A lid is wanted for the supply case on the back of a small robot chair. Datum: centre of the case's rim, seen from outside; x right, y up.
- Case: 180 × 100 outside with R5 corners, 176 × 96 inside. Screw pillars at x ±85, y ±45, for 2.9 mm screws.
- The top wall has a cut-out 19.4 wide at x -67, open at the rim. A switch fills it up to 6 below the rim; the lid must close the rest.
- A fuse holder at x -44 and a charge socket at x -24 also sit in the top wall. Their nuts, inside, come no nearer to the rim than 3.8.
- Leads leave through 5 mm notches in the rim, at x -9 on top and y 24 on the left.
- Two converters behind it, at x -46, y 2 and -29, give off about 2 W together.
- The battery presses outward with about 5 N.
- Pupils' fingers must stay out; the lid comes off to change the battery. 30 a year.

With only 5 N behind it, a flat PETG plate 2 mm thick is enough. It prints on its outer face, so everything that stands up from it needs no support.

Four lips, 30 mm long and 2 mm high, drop inside the case with 0.3 mm of play and place the lid before the screws go in. They are kept short so that they miss the lead notches and the corner pillars. The screws pass through 3.4 mm holes.

Beside the switch a tongue 18.8 mm wide reaches 5.8 mm into the cut-out. It stops just short of the switch and closes the gap without pressing on it.

The converters need air. Seven slots, each 50 mm long, lie over both of them. They are 2 mm wide, too narrow for a finger.

The part in FreeCAD (millimetres):

```python
"""Battery lid. z = 0 is its outer face and z runs into the case, whose rim is at z = 2; x is as in the brief, but y runs down."""

import FreeCAD as App
import Part
from FreeCAD import Vector

PLATE_HOLE = 3.4
PACK = (73, 69, 19)
PAD_SQUEEZED = 6
CASE_SIZE = (180, 100)
CASE_WALL = 2
CASE_CORNER = 5
CASE_DEPTH = CASE_WALL + PACK[2] + PAD_SQUEEZED
CASE_HOLES = (CASE_SIZE[0] - 2 * CASE_CORNER, CASE_SIZE[1] - 2 * CASE_CORNER)
PACK_Y = (PACK[1] - CASE_SIZE[1]) / 2 + CASE_WALL
PANEL_Z = (CASE_DEPTH + CASE_WALL) / 2
SWITCH_X = -67
JACK_X = -24
SWITCH_HOLE = (19.4, 13)
CONVERTERS = {"motor": ((52, 26), (-46, 2)), "modem": ((43, 21), (-46, -29))}


def corners(size, centre=(0, 0)):
    return [(centre[0] + i * size[0] / 2, centre[1] + j * size[1] / 2) for i in (-1, 1) for j in (-1, 1)]


def slot(x, y, length, width, depth):
    """Slot along y, centred on (x, y), from z = 0 up."""
    r = width / 2
    h = length / 2 - r
    a, b = Vector(x + r, y - h, 0), Vector(x + r, y + h, 0)
    c, d = Vector(x - r, y + h, 0), Vector(x - r, y - h, 0)
    wire = Part.Wire([
        Part.LineSegment(a, b).toShape(),
        Part.Arc(b, Vector(x, y + h + r, 0), c).toShape(),
        Part.LineSegment(c, d).toShape(),
        Part.Arc(d, Vector(x, y - h - r, 0), a).toShape(),
    ])
    return Part.Face(wire).extrude(Vector(0, 0, depth))


SIDES = (-1, 1)

width, height = CASE_SIZE
lip_x, lip_y = (size / 2 - 1.5 * CASE_WALL - 0.3 for size in CASE_SIZE)

plate = Part.makeBox(width, height, CASE_WALL, Vector(-width / 2, -height / 2, 0))
plate = plate.makeFillet(CASE_CORNER, [e for e in plate.Edges if e.BoundBox.ZLength > CASE_WALL / 2])
cuts = [Part.makeCylinder(PLATE_HOLE / 2, CASE_WALL, Vector(x, y, 0)) for x, y in corners(CASE_HOLES)]
for i in range(7):
    cuts.append(slot(CONVERTERS["motor"][1][0] + 7 * (i - 3), -PACK_Y, 50, 2, CASE_WALL))  # vents over the converters
plate = plate.cut(cuts)

# lips that locate it in the case
lips = [Part.makeBox(CASE_WALL, 30, 2 * CASE_WALL, Vector(s * lip_x - CASE_WALL / 2, -15, 0)) for s in SIDES]
lips += [Part.makeBox(30, CASE_WALL, 2 * CASE_WALL, Vector(JACK_X - 8 - 15, s * lip_y - CASE_WALL / 2, 0)) for s in SIDES]

# tongue beside the switch
tongue_width = SWITCH_HOLE[0] - 0.6
tongue = Part.makeBox(
    tongue_width,
    CASE_WALL,
    CASE_WALL + CASE_DEPTH - PANEL_Z - SWITCH_HOLE[1] / 2 - 0.2,
    Vector(SWITCH_X - tongue_width / 2, -height / 2 + 0.3, 0),
)

result = plate.multiFuse(lips + [tongue]).removeSplitter()
Part.show(result)
```
